A honing guide grips chisels by their sides between two jaws that a lead screw moves equally. This is the right one. Datum: the screw's axis, z up, y back along the blade.

- Screw: 1/4-28 UNF, left-hand.
- A fixed Ø3.175 rod at z = 13.3 stops the jaw from turning; it must not be bent when the jaw tilts.
- The blade's back lies against fixed seats at z = -4. Blades are up to 10 mm thick, and some have side lands under 2 mm. The jaw should help to keep them up against the seats.
- Above z = -4 the jaw runs between walls at y = ±5.8.
- With a 38 mm blade there are 14 mm between its side and the end wall.
- At the steepest setting the stone passes below the axis, 16.8 mm away measured square to the stone, tilted 40° and rising toward the front.
- Clamping force: up to 385 N.
- Wet abrasive; 8,000 a year.

The jaw must be long where it grips and narrow where it runs between the walls. So a finger 16 mm long and 9.6 mm high hangs from a body 10.6 mm wide. Its top stays 0.4 mm below the seats.

The gripping face leans in by 3°, so it reaches slightly under the blade. A recess in the face, below where thin lands bear, cores the finger out; a thick side still bears on 10 to 16 mm.

The thread runs through about 11.5 mm of the 12.2 mm width. The rod's hole is 3.3 mm, so a slightly tilting jaw leaves the rod alone. At the 40° setting the finger's front corner clears the stone by about 1 mm, which is why it goes no deeper.

Zinc alloy, die cast along the screw's direction, suits this shape and number. A small window between the two bores keeps the section even. The jaw is reamed, tapped and powder coated.

The model, in FreeCAD:

```python
"""Right jaw."""

import FreeCAD as App
import Part
from FreeCAD import Vector
from math import acos, atan2, cos, hypot, pi, radians, sin, tan

DRAFT = 1.5
STEEP = 3
SEAT = -4  # the faces that the blade's back lies on
ROD_Z = 13.3
JAW_W, JAW_HALF, JAW_R, JAW_PARTING = 12.2, 5.3, 2.7, 2.5
FINGER_HALF, FINGER_TIP, LEDGE, LEAN = 8, -14, SEAT - 0.4, 3
HOLLOW_AT, HOLLOW_R, BEVEL = (16.5, -19), 13, 2.2
JAW_SHOULDER, BEAD_R, BEAD_L, BEAD_Z = 4, 1.1, 3.1, 11.9
EYE_Z, EYE = 7.6, (3.4, 4, 1.2)  # a window cores the body out
HOLD_Z, HOLD = -9.5, (6, 4, 1.5)  # a recess cores the finger out, below where a thin blade bears
THREAD = 6.35
JAW_BORE = 3.3  # wider than the rod, so that a jaw which tilts on its thread doesn't bend it


def rounded(x, z, size, grow=0):
    """A rectangle with rounded corners."""
    width, height, r = size
    y_mid, z_mid = width / 2 - r, height / 2 - r
    r += grow
    corners = []
    for i, (sy, sz) in enumerate(((1, 1), (-1, 1), (-1, -1), (1, -1))):
        turns = [(i + part) * pi / 2 for part in (0, 0.5, 1)]
        corners.append([
            Vector(x, sy * y_mid + r * cos(t), z + sz * z_mid + r * sin(t)) for t in turns
        ])
    edges = []
    for corner, following in zip(corners, corners[1:] + corners[:1]):
        edges.append(Part.Arc(*corner).toShape())
        edges.append(Part.LineSegment(corner[2], following[0]).toShape())
    return Part.Wire(edges)


def finger_outline(x, inset):
    """The finger's section at x."""
    half, low, high = FINGER_HALF - inset, FINGER_TIP + inset, LEDGE - inset
    return Part.makePolygon([
        Vector(x, half, high),
        Vector(x, -half, high),
        Vector(x, -half, low),
        Vector(x, half, low),
        Vector(x, half, high),
    ])


def body_outline(x, inset):
    """The body's section at x."""
    r, half, low = JAW_R - inset, JAW_HALF - inset, root + inset
    top_y, top_z = r * cos(angle), ROD_Z + r * sin(angle)
    shoulder = ROD_Z + (r - half * cos(angle)) / sin(angle)
    start, end = Vector(x, top_y, top_z), Vector(x, -top_y, top_z)
    top = Part.Arc(start, Vector(x, 0, ROD_Z + r), end).toShape()
    sides = Part.makePolygon([
        end,
        Vector(x, -half, shoulder),
        Vector(x, -half, low),
        Vector(x, half, low),
        Vector(x, half, shoulder),
        start,
    ])
    return Part.Wire([top] + sides.Edges)


as_cast = False

depth = JAW_W - JAW_PARTING
inset = depth * tan(radians(DRAFT))

# the body's sides run from the shoulders as tangents to the round top
drop = JAW_SHOULDER - ROD_Z
angle = atan2(drop, JAW_HALF) + acos(JAW_R / hypot(JAW_HALF, drop))
root = LEDGE - 3  # the body reaches down into the finger

finger = Part.makeLoft([finger_outline(JAW_PARTING, 0), finger_outline(JAW_W, inset)], True, True)
jaw = Part.makeLoft([body_outline(JAW_PARTING, 0), body_outline(JAW_W, inset)], True, True)
jaw = jaw.fuse(finger).removeSplitter()
jaw = jaw.makeFillet(0.4, [
    e for e in jaw.Edges
    if e.CenterOfMass.x > JAW_W - 0.01 and e.CenterOfMass.z > LEDGE - 0.5
])

eye = Part.makeLoft([
    rounded(JAW_PARTING, EYE_Z, EYE),
    rounded(JAW_PARTING + JAW_W, EYE_Z, EYE, JAW_W * tan(radians(DRAFT))),
], True, True)
jaw = jaw.cut(eye)
jaw = jaw.fuse(jaw.mirror(Vector(JAW_PARTING, 0, 0), Vector(1, 0, 0))).removeSplitter()

# the gripping face leans in; outside, the finger is hollowed and bevelled
grip = Part.Face(Part.makePolygon([
    Vector(x, -FINGER_HALF - 1, z)
    for x, z in (
        (0, FINGER_TIP),
        ((5 - FINGER_TIP) * tan(radians(LEAN)), 5),
        (0, 6),
        (0, 20),
        (-JAW_W, 20),
        (-JAW_W, FINGER_TIP),
        (0, FINGER_TIP),
    )
])).extrude(Vector(0, 2 * (FINGER_HALF + 1), 0))
jaw = jaw.cut(grip).removeSplitter()
jaw = jaw.makeFillet(1.7, [
    e for e in jaw.Edges
    if e.CenterOfMass.x < 1
    and abs(e.CenterOfMass.y) > JAW_HALF
    and e.CenterOfMass.z > LEDGE - 0.5
])

rim = [(HOLLOW_R, FINGER_HALF - BEVEL), (HOLLOW_R + BEVEL + 0.2, FINGER_HALF + 0.2), (0, FINGER_HALF + 0.2)]
rim += [(r, -y) for r, y in rim[::-1]]
hollow = Part.Face(Part.makePolygon([
    Vector(HOLLOW_AT[0] + r, y, HOLLOW_AT[1]) for r, y in rim + rim[:1]
])).revolve(Vector(HOLLOW_AT[0], 0, HOLLOW_AT[1]), Vector(0, 1, 0), 360)
jaw = jaw.cut(hollow)

relief_depth = JAW_PARTING - 0.1
relief = Part.makeLoft([
    rounded(0, HOLD_Z, HOLD),
    rounded(relief_depth, HOLD_Z, HOLD, -relief_depth * tan(radians(STEEP))),
], True, True)
relief = relief.makeFillet(0.8, [e for e in relief.Edges if e.CenterOfMass.x > relief_depth - 0.01])
jaw = jaw.cut(relief)

bead = Part.makeCylinder(BEAD_R, BEAD_L, Vector(0, -JAW_R, BEAD_Z), Vector(1, 0, 0))
bead = bead.makeFillet(0.5, [e for e in bead.Edges if e.CenterOfMass.x > BEAD_L - 0.01])
jaw = jaw.fuse(bead).removeSplitter()

if not as_cast:
    for z, d in ((0, THREAD), (ROD_Z, JAW_BORE)):
        jaw = jaw.cut(Part.makeCylinder(d / 2, 3 * JAW_W, Vector(-1.5 * JAW_W, 0, z), Vector(1, 0, 0)))

result = jaw
Part.show(result)
```
